Where the pinion leaves the top of an actuator, air pushes it downward with 750 N. A circlip holds it, 2.5 mm above the housing's top face, with a steel shim under it: 19 mm bore, 26 mm outside, 1 mm thick. Your part goes between shim and housing.

The shaft is 19.94 mm up to the housing's top face, narrows to 19 mm over the next 1.5 mm, and turns 90° to and fro, 365,000 times. The housing is anodised aluminium. Its bore is 23 mm, opening to 24.6 mm over the top 1.4 mm. A bush ends 4 mm below the face, and an O-ring of 20 x 1.8 mm lies on it. Air at 8 bar pushes that ring upward; it needs about 2.5 mm of height and must not creep into the wider mouth.

5,000 a year.

One acetal moulding can do both jobs: carry the thrust, and keep the O-ring down.

The flange is 1.5 mm thick, which with the shim fills the 2.5 mm under the circlip. It is 30 mm across. The shim is only 26 mm across, so most of the thrust passes through the ring between its edge and the 24.6 mm mouth: 750 N on about 56 mm², or 13 MPa, which acetal bears. Acetal runs on both metals without fretting the anodising.

Below the flange a nose of 22.8 mm reaches 1.5 mm into the bore. That is just past the widened mouth, so the O-ring stays in the straight part, with 2.5 mm of height between nose and bush. Since the washer lifts out from the top, the ring can be changed without opening the cylinder.

The hole is 20.2 mm, which leaves the shaft free.

CAD program (FreeCAD, mm):

```python
"""Outer washer."""

import FreeCAD as App
import Part
from FreeCAD import Vector

HOUSING_H = 112
SPOT_Y = 98
UPPER_BUSH, UPPER_FLANGE = (20, 23, 11.5), (30, 1.5)  # the bush under the O-ring: bore, outside, length; its flange: diameter, thickness
UPPER_D, UPPER_BORE = UPPER_BUSH[:2]
PLASTIC_PLAY = 0.2  # across a moulded piece that runs or slips in
WASHER_T = 1.5
WASHER_D = 30
UPPER_RING_ROOM = 2.5  # the upper O-ring goes in from outside, between the bearing and the outer washer's nose
BEARING_TOP = SPOT_Y - UPPER_FLANGE[1] + UPPER_BUSH[2]

nose_h = HOUSING_H - BEARING_TOP - UPPER_RING_ROOM

washer = Part.makeCylinder(WASHER_D / 2, WASHER_T)
nose = Part.makeCylinder((UPPER_BORE - PLASTIC_PLAY) / 2, nose_h, Vector(0, 0, -nose_h))
hole = Part.makeCylinder((UPPER_D + PLASTIC_PLAY) / 2, nose_h + WASHER_T + 2, Vector(0, 0, -nose_h - 1))
washer = washer.fuse(nose).cut(hole)

result = washer
Part.show(result)
```
